- Lines an open recess in a patrol robot's chest, so that nobody looks or reaches into the body.
- Chest front: a 3 mm nylon wall with an opening 148 mm wide and 88 mm high. Datum: the middle of the opening's lower edge, on the wall's inner face.
- Screw heads on the inner face, 56 mm to either side, leave room from 19 mm below the datum to 108 mm above it.
- A mast stands 92 mm behind the inner face.
- A microphone 10 mm square sits on the floor of the recess. Its lead of 3 mm and two speaker leads of 2.5 mm pass to the rear; the speakers sit left and right, outside the chest.
- Rain blows in.
- Dark red inside. 12 needed yearly.

This is a five-sided box that is glued behind the opening. Printed in PA12 it comes with flange and holes in one piece, and it is painted dark red before it goes in, which would be hard to do inside the chest.

Inside it matches the opening, 148 × 88 mm, so no sill shows and rain on the floor is not held back at the front. It is 42 mm deep with 3 mm walls, which leaves 47 mm to the mast for leads.

The flange reaches 11 mm beyond the opening all round and stays 8 mm or more clear of the screw heads. That gives about 57 cm² of glue, plenty for a box that carries only a microphone.

An 8 mm hole in the back passes the leads, and another in each side takes a speaker's. All three start at least 30 mm above the floor, so standing water can't run into the body.

A hole of 36 mm in the back would pass the leads with their plugs on, but it would fail the part's purpose: it would let fingers and a look into the body, and blown rain too. At 8 mm it still takes the three leads in one bundle, which needs less than 6.5 mm; they go through before their plugs are fitted, and silicone then closes the gap round them. It also closes the gap round the speaker lead in each side hole, where rain would blow in too.

The part in CadQuery (millimetres):

```python
"""Chest niche. The brief's datum lies at (0, -132, 103); y runs to the rear and z up."""

import cadquery as cq

WALL = 3  # of printed shells
CHEST_Y = 135
NICHE_LOW, NICHE_HIGH, NICHE_BACK, NICHE_HOLE, NICHE_LEADS = 103, 191, -90, (7, 168, 8), (-104, 138)
RED_X = 77

face = WALL - CHEST_Y
width, height = 2 * RED_X, NICHE_HIGH - NICHE_LOW + 2 * WALL
front = cq.Workplane("XZ", origin=(0, face, (NICHE_LOW + NICHE_HIGH) / 2))

niche = front.rect(width, height).extrude(face - NICHE_BACK - WALL)
niche = niche.union(front.rect(width + 16, height + 16).extrude(-WALL))  # bonding flange
niche = niche.cut(front.rect(width - 2 * WALL, height - 2 * WALL).extrude(face - NICHE_BACK))

# for the leads; silicone closes the gaps, here and in the sides
niche = niche.cut(
    cq.Workplane("XZ", origin=(NICHE_HOLE[0], NICHE_BACK, NICHE_HOLE[1]))
    .circle(NICHE_HOLE[2] / 2)
    .extrude(-WALL)
)
niche = niche.cut(
    cq.Workplane("YZ", origin=(-RED_X, *NICHE_LEADS))
    .circle(8 / 2)
    .extrude(2 * RED_X)
)

result = niche
```
